Empty carrier tape leaves its reel in jerks, one pocket at a time, and is led upward by two rollers on fixed pins. Design the roller; 200 are needed a year.

1. It turns on a smooth stainless pin, 11.1 in diameter. The pin is 108 long from the face of a square bar to a flat link that closes its other end.
2. From the bar's face, the tape's rear edge always runs at 75. Its front edge is at 83 for the narrowest tape and at 107 for the widest.
3. The next pin is parallel, 43 away, and carries the same roller; embossed tape passes between them.
4. Tape pull is below 5 N, and the tape starts and stops more than twice a second.
5. No grease may reach the tape.

The widest tape runs to within 1 of the link, so the roller fills the pin's whole length instead of sitting under the tape only. It is 107.4 long, which leaves 0.6 of end play between bar and link.

Acetal runs dry on a stainless pin, so there is no bearing and no grease. The bore is 11.3, 0.2 over the pin. The outside is 15, which leaves a wall of 1.85 and 28 between the two rollers for the embossed tape.

The thin wall keeps it light: π/4 x (15² - 11.3²) x 107.4 = 8.2 cm³, about 12 g. The tape has to start that mass at every step.

It is made from ground rod, so the outside needs no turning. The bore is nearly ten diameters deep, so it is drilled from both ends. The ends are chamfered 0.5.

CAD program (build123d, mm):

```python
"""Guide roller."""

from build123d import *

GUIDE_PIN_L = 108


def outline(plane, points):
    """A sketch through the points; a third number rounds that corner."""
    with BuildSketch(plane) as sketch:
        Polygon(*[point[:2] for point in points], align=None)
        for point in points:
            if len(point) > 2 and point[2]:
                fillet(sketch.vertices().sort_by_distance((*point[:2], 0))[0], point[2])
    return sketch.sketch


def revolved(points, mode=Mode.ADD):
    """Revolves an outline of (radius, z) about z."""
    add(revolve(outline(Plane.XZ, points), Axis.Z, mode=Mode.PRIVATE), mode=mode)


def stepped(start, steps, edge=0.5):
    """A turned piece along z from start, by steps of (diameter, z at its end), chamfered at both ends."""
    points, z = [], start
    for d, end in steps:
        points += [(d / 2, z), (d / 2, end)]
        z = end
    first, last = points[0][0], points[-1][0]
    revolved([(0, start), (first - edge, start), (first, start + edge), *points[1:-1], (last, z - edge), (last - edge, z), (0, z)])


with BuildPart() as roller:
    stepped(0.3, [(15, GUIDE_PIN_L - 0.3)])
    Hole(5.65)

result = roller.part
```
